- Joins a robot's elbow joint to its forearm, which leaves at a right angle to the joint's axis.
- Datum: centre of the joint's output face. The joint's body is Ø116 there. Its output has a Ø86 spigot 3 long, twelve M4 on Ø102 (7 of thread) and, midway between two of them on the same circle, a Ø4.1 hole for a Ø4 dowel that is pressed 5.5 into this part. A zero mark on the joint's body points along the forearm at mid-travel.
- Forearm: tube of Ø78, bored to Ø73.2 for 26. Its axis runs 65 from the output face, and its end stands 75 from the joint's axis.
- A bundle of wires, 4.4 across, passes from joint to tube.
- Load: 131 N m at the joint in an emergency stop.
- IP54; people touch it, so no pockets or edges.
- 2,000 a year.

A bracket would meet both ends but would need a cover for the wires. A hollow bend is link, cover and duct in one. Its inside turns a corner, so I cast it in A356 in a permanent mould on a sand core.

The outside narrows smoothly from Ø116 to Ø78 through the quarter turn and ends flush with joint and tube. The wall is 4 at the wide end and grows to 6.5 at the tube, where the bore is Ø65. On the inside of the turn my sections cut the skin aslant, so the true wall thins to about 3.1 there, some 12 from the joint's face. Even 3.1 all round would see under 6 MPa at that width. At the joint a 12 mm plate takes the M4 holes, drilled 9.2 deep, so they stay blind. Its opening is cast small and bored to Ø86 for the spigot.

The other end is machined to a spigot, Ø73.08 and 25 long, which leaves 0.06 of glue all round in the tube. Its 4 mm wall sees under 10 MPa.

Left as machined, the outer rims at Ø116 and Ø78 would be sharp corners, and people touch them. Both are broken by 0.3 before the part is painted.

The model, in FreeCAD:

```python
"""Elbow bend."""

import math
import FreeCAD as App
import Part
from FreeCAD import Vector

FOREARM_OFFSET = 65  # elbow seam to the forearm's axis
PITCH = {2: 0.4, 2.5: 0.45, 3: 0.5, 4: 0.7, 6: 1, 10: 0.75, 12: 1, 14: 1}  # ISO metric; fine from M10
LEAD_IN = 0.5  # chamfer on bores and spigots
EDGE = 0.3  # broken edge
BOND = 0.06  # glue gap, all round
PIN_FIT = 0.02
STOCK = 1.5  # on cast faces that are machined
TICK_D, TICK_DEPTH, TICK_LENGTH = 1.6, 0.5, 3.5  # zero marks at the seams
LARGE = dict(
    # housing
    barrel=116,
    port_plate=12,
    # face between a joint and the next link
    m=4,  # main screws
    face_pcd=102,
    face_n=12,
    face_grip=7,  # thread that the screws take up
    pilot=86,
    dowel_angle=90,
    dowel_in=5.5,
)
PILOT_DEPTH = 5
LAP = 25  # length of the bonded joints
FORE_D = 78
FORE_SEAT = 73.2
FORE_SPIGOT_BORE = 65
BEND_END = 75  # joint's axis to the end of the bend
BEND_WALL = 4
BEND_TICK_ANGLE = 0
BEND_ROWS = ((0, 58, 0), (10, 57.8, 0), (20, 57, 0.5), (30, 55.6, 1.4), (40, 53.3, 2.6), (50, 50, 3.5), (60, 45.8, 3.6), (70, 42, 2.5), (80, 39.7, 0.9), (90, 39, 0))  # angle, radius, outward set


def polar(r, angle):
    return Vector(r * math.cos(math.radians(angle)), r * math.sin(math.radians(angle)), 0)


def circle_of(pcd, count, start=0):
    """Places on a bolt circle."""
    return [polar(pcd / 2, start + 360 * k / count) for k in range(count)]


def thread_depth(m, grip):
    return round(grip + 1.6 * PITCH[m], 1)


def drill_depth(m, grip):
    return round(grip + 3.2 * PITCH[m], 1)


def drill(shape, places, d, depth):
    for p in places:
        shape = shape.cut(Part.makeCylinder(d / 2, depth, p - Vector(0, 0, depth)))
    return shape


def tap(shape, places, m, grip):
    """Blind tapped holes for screws that go in by grip."""
    shape = drill(shape, places, m, thread_depth(m, grip))
    return drill(shape, places, m - PITCH[m], drill_depth(m, grip))


def tick_place(d, angle):
    return polar((d + TICK_D) / 2 - TICK_DEPTH, angle)


def face_holes(s):
    return circle_of(s["face_pcd"], s["face_n"], 180 / s["face_n"])


def dowel_place(s):
    return polar(s["face_pcd"] / 2, s["dowel_angle"])


def joint_face(shape, s):
    """Pilot bore, tapped holes and dowel hole that take a joint's output."""
    r = s["pilot"] / 2
    shape = shape.cut(Part.makeCylinder(r, PILOT_DEPTH, Vector(0, 0, -PILOT_DEPTH)))
    shape = shape.cut(Part.makeCone(r, r + LEAD_IN, LEAD_IN, Vector(0, 0, -LEAD_IN)))
    shape = tap(shape, face_holes(s), s["m"], s["face_grip"])
    return drill(shape, [dowel_place(s)], s["m"] - PIN_FIT, s["dowel_in"] + 1)


def bend_station(angle, outward=0):
    """A placement across the elbow bend. Its origin lies in the seam, and the forearm runs along x."""
    sin, cos = math.sin(math.radians(angle)), math.cos(math.radians(angle))
    origin = Vector(BEND_END * (1 - cos) - outward * cos, 0, -FOREARM_OFFSET * sin - outward * sin)
    return App.Placement(origin, App.Rotation(Vector(0, 1, 0), 180 - angle))


def bend_loft(wall):
    sections = []
    for angle, r, outward in BEND_ROWS:
        circle = Part.makeCircle(r - wall - (FORE_D / 2 - BEND_WALL - FORE_SPIGOT_BORE / 2) * (angle / 90) ** 4 * bool(wall))
        circle.Placement = bend_station(angle, outward)
        sections.append(Part.Wire([circle]))
    return Part.makeLoft(sections, True, False, False, 8)  # solid, smooth, open, degree up to 8


def bend_room(past=20):
    """The cored hollow, which runs past both ends."""
    plate = LARGE["port_plate"]
    inside = bend_loft(BEND_WALL)
    inside = inside.cut(Part.makeBox(200, 200, plate + past, Vector(-100, -100, -plate)))
    end = max(inside.Faces, key=lambda f: f.CenterOfMass.x)
    bore = Part.makeCylinder(LARGE["pilot"] / 2 - STOCK, past + plate + 1, Vector(0, 0, -plate - 1))
    return inside.fuse(bore).fuse(end.extrude(Vector(LAP + past, 0, 0)))


def rim_break(d):
    """A ring that breaks the outer rim of a round end; z points out of the metal."""
    r = d / 2 - EDGE
    ring = Part.makeCylinder(r + 2, 2, Vector(0, 0, -1))
    return ring.cut(Part.makeCone(r + 1, r - 1, 2, Vector(0, 0, -1)))


skin, room = bend_loft(0), bend_room()
rims = [rim_break(LARGE["barrel"]), rim_break(FORE_D).transformed(bend_station(90).toMatrix())]

spigot = Part.makeCylinder(FORE_SEAT / 2 - BOND, LAP, Vector(BEND_END, 0, -FOREARM_OFFSET), Vector(1, 0, 0))
spigot = spigot.makeChamfer(1, [e for e in spigot.Edges if e.CenterOfMass.x > BEND_END + LAP - 0.01])

bend = skin.fuse(spigot).cut(room)
for rim in rims:  # people touch them
    bend = bend.cut(rim)
bend = joint_face(bend, LARGE)
bend = drill(bend, [tick_place(LARGE["barrel"], BEND_TICK_ANGLE)], TICK_D, TICK_LENGTH)

result = bend
Part.show(result)
```
